A gate valve between two wafer chambers needs its vacuum housing, which fills the 80 mm between their flat faces and joins their 46 x 236 mm slits at 1e-8 mbar and up to 120 °C. From the middle of its underside, the slit's centre is 103 mm up; each chamber brings M8 bolts at ±158 mm and heights of 37, 81 and 125 mm, and 6 mm dowels at ±158 mm, level with the slit; the drive below brings M8 screws at (±20, ±164), M5 at (±25, 0 and ±57) and 6 mm dowels at (0, ±164), and clamps 56 mm bellows flanges round 28 mm stems at (0, ±29). The door, 66 mm high, 260 mm long and 33 mm thick, presses on one inner wall with 2.5 kN, backs off up to 4.2 mm, sinks 57 mm and leaves through a lid on top; 300 housings a year.

Every joint is a possible leak, so I mill the housing from one block of 6061-T6. The cavity is 40 mm wide and 302 mm long. Its round ends suit a long cutter and leave 262 mm of flat wall for the 260 mm door. Beside the 33 mm door, 7 mm remain for its 4.2 mm of retreat.

Across the top, each 20 mm side wall holds a 3 mm land, the 4 mm groove of the lid's seal, 3.5 mm of metal, an M5 thread and 4.5 mm outside it. All threads are blind. The M5 holes from below rise inside the side walls, 2.5 mm clear of the cavity.

The chamber seals lie in dovetails. Each ring is stretched by 2%, which draws its 3.53 mm cord under the groove's inner lip and should hold it while the valve is put between the chambers.

One dowel hole underneath is a slot, because 10 K between housing and drive makes 0.08 mm over 328 mm. One of the two chamber dowel holes in each face is a slot as well, with 2 mm of travel along the slit: 10 K between housing and chamber makes 0.07 mm over 316 mm, and two round holes, with 0.02 mm of play, would fall 0.05 mm short of that.

CAD program (build123d, mm):

```python
"""Housing."""

from math import radians, tan
from build123d import *

HOUSING_W, HOUSING_L, HOUSING_H = 80, 350, 141.5
SLIT, SLIT_R, SLIT_H = (46, 236), 3.2, 103
CAVITY, FLOOR_T, STEM_HOLE_D = (40, 302), 11, 35

class Dovetail:  # 23% squeeze, metal to metal
    def __init__(self, line, r, cord=3.53, width=6, depth=2.7, entry=6.4, angle=60, lip_r=0.25):
        self.line, self.r, self.cord, self.width = line, r, cord, width
        self.depth, self.entry, self.angle, self.lip_r = depth, entry, angle, lip_r

PORT_SEAL = Dovetail((60, 250), 11)  # the ring stands 0.8 proud until a chamber squeezes it
LID_LINE, LID_R = (50, 312), 24
FACE_GROOVE = (4, 2.3)
STEM_Y = 29
FLANGE_SEAL_D = 45
LEAD_ANGLE = 30
SLIP = 0.02
DOWEL_D = 6
DOWEL_IN = 11
DOWEL_SLOT = 2  # the second dowel underneath and in each face stands in a slot, for growth when hot
PITCH = {3: 0.5, 4: 0.7, 5: 0.8, 6: 1, 8: 1.25, 12: 1}
SIDES = (-1, 1)
X = Vector(1, 0, 0)
Z = Vector(0, 0, 1)
STANDING = (Align.CENTER, Align.CENTER, Align.MIN)

class Holes:
    def __init__(self, kind, spots, way, d, depth, through=False, seat=None, lead_in=0):
        self.kind, self.spots, self.way, self.d = kind, spots, way, d
        self.depth, self.through, self.seat, self.lead_in = depth, through, seat, lead_in


def grid(xs, ys, zs):
    return [(x, y, z) for x in xs for y in ys for z in zs]


def both(*sizes):
    return [side * size for size in sizes for side in SIDES]


def pilot(holes):
    """Diameter and depth of the drilled hole under a thread or a reamed seat."""
    if holes.kind == "tap":
        return round(holes.d - PITCH[holes.d], 1), holes.depth + 1.6 * PITCH[holes.d]
    return (round(holes.d) - 0.2, holes.depth + 0.6) if holes.kind == "ream" else (holes.d, holes.depth)


def at_height(spots, z):
    return [(x, y, z) for x, y in spots]


CHAMBER_BOLT_Y, CHAMBER_BOLT_H = 158, (37, 81, 125)
LID_SCREWS = [(x, y) for x in both(33) for y in both(28, 84, 140)] + [(0, y) for y in both(165)]
MOUNT_SCREWS, MOUNT_DOWELS = [(x, y) for x in both(20) for y in both(164)], [(0, y) for y in both(164)]
FLANGE_SCREWS = [(x, y) for x in both(25) for y in (-57, 0, 57)]
HOUSING_HOLES = [
    Holes("tap", at_height(LID_SCREWS, HOUSING_H), -Z, 5, 10.5),
    Holes("tap", at_height(MOUNT_SCREWS, 0), Z, 8, 15),
    Holes("tap", at_height(FLANGE_SCREWS, 0), Z, 5, 12),
    Holes("ream", at_height(MOUNT_DOWELS[:1], 0), Z, DOWEL_D + SLIP, DOWEL_IN),
    *[Holes("tap", grid([side * HOUSING_W / 2], both(CHAMBER_BOLT_Y), CHAMBER_BOLT_H), -side * X, 8, 16) for side in SIDES],
    *[Holes("ream", grid([side * HOUSING_W / 2], [-CHAMBER_BOLT_Y], [SLIT_H]), -side * X, DOWEL_D + SLIP, DOWEL_IN) for side in SIDES]]


def flared(d, lead_in):
    return d / 2 + lead_in * tan(radians(LEAD_ANGLE))


def sink(table):
    """Cuts a table of holes into the part being built."""
    for holes in table:
        with Locations(*[Plane(spot, z_dir=holes.way) for spot in holes.spots]):
            for d, depth in sorted({(holes.d, holes.depth), None if holes.through else pilot(holes), holes.seat} - {None}):
                Cylinder(d / 2, depth, align=STANDING, mode=Mode.SUBTRACT)
            if holes.lead_in:
                Cone(flared(holes.d, holes.lead_in), holes.d / 2, holes.lead_in, align=STANDING, mode=Mode.SUBTRACT)


def span(us, vs, mode=Mode.ADD):
    """Adds the rectangle between two pairs of coordinates to the sketch being built."""
    with Locations((sum(us) / 2, sum(vs) / 2)):
        Rectangle(abs(us[1] - us[0]), abs(vs[1] - vs[0]), mode=mode)


def mouth(ring):
    return ring.width - 2 * ring.depth / tan(radians(ring.angle))


def dovetail(ring):
    """The room of a dovetail groove under z = 0, with rounded lips and the cutter's entry hole, which vents it and shares its floor."""
    with BuildPart() as part:
        with BuildSketch(mode=Mode.PRIVATE) as line:
            RectangleRounded(*ring.line, ring.r)
        with BuildSketch(Plane.XZ) as section, Locations((ring.line[0] / 2, 0)):
            Polygon((-ring.width / 2, -ring.depth), (ring.width / 2, -ring.depth), (mouth(ring) / 2, 0), (-mouth(ring) / 2, 0), align=None)
            span(both(ring.width / 2), (0, 1))
            fillet(section.vertices().group_by(Axis.Y)[1].sort_by(Axis.X)[1:3], ring.lip_r)
        sweep(path=line.sketch.wire())
        with Locations((ring.line[0] / 2, 0, -ring.depth)):
            Cylinder(ring.entry / 2, ring.depth, align=STANDING)
    return part.part


def facing(side, x, z):
    """A plane that looks along the wafer's way, with its y along the slit."""
    return Plane((x, 0, z), x_dir=-Z, z_dir=side * X)


groove = dovetail(PORT_SEAL)
with BuildPart() as part:
    Box(HOUSING_W, HOUSING_L, HOUSING_H, align=STANDING)
    with BuildSketch(Plane.XY.offset(FLOOR_T)):
        SlotOverall(CAVITY[1], CAVITY[0], rotation=90)
    extrude(amount=HOUSING_H, mode=Mode.SUBTRACT)
    with BuildSketch(facing(1, 0, SLIT_H)):
        RectangleRounded(*SLIT, SLIT_R)
    extrude(amount=HOUSING_W, both=True, mode=Mode.SUBTRACT)
    with Locations(*[facing(side, side * HOUSING_W / 2, SLIT_H) for side in SIDES]):
        add(groove, mode=Mode.SUBTRACT)
    width, depth = FACE_GROOVE
    with BuildSketch(Plane.XY.offset(HOUSING_H)):
        RectangleRounded(LID_LINE[0] + width, LID_LINE[1] + width, LID_R + width / 2)
        RectangleRounded(LID_LINE[0] - width, LID_LINE[1] - width, LID_R - width / 2, mode=Mode.SUBTRACT)
    extrude(amount=-depth, mode=Mode.SUBTRACT)
    with BuildSketch(), GridLocations(0, 2 * STEM_Y, 1, 2):
        Circle((FLANGE_SEAL_D + width) / 2)
        Circle((FLANGE_SEAL_D - width) / 2, mode=Mode.SUBTRACT)
    extrude(amount=depth, mode=Mode.SUBTRACT)
    with GridLocations(0, 2 * STEM_Y, 1, 2):
        Hole(STEM_HOLE_D / 2, FLOOR_T)
    with BuildSketch(), Locations(MOUNT_DOWELS[1]):
        SlotCenterToCenter(DOWEL_SLOT, DOWEL_D + SLIP, rotation=90)
    extrude(amount=DOWEL_IN, mode=Mode.SUBTRACT)
    for side in SIDES:
        with BuildSketch(facing(side, side * HOUSING_W / 2, SLIT_H)), Locations((0, side * CHAMBER_BOLT_Y)):  # both slots at the same end
            SlotCenterToCenter(DOWEL_SLOT, DOWEL_D + SLIP, rotation=90)
        extrude(amount=-DOWEL_IN, mode=Mode.SUBTRACT)
    sink(HOUSING_HOLES)

result = part.part
```
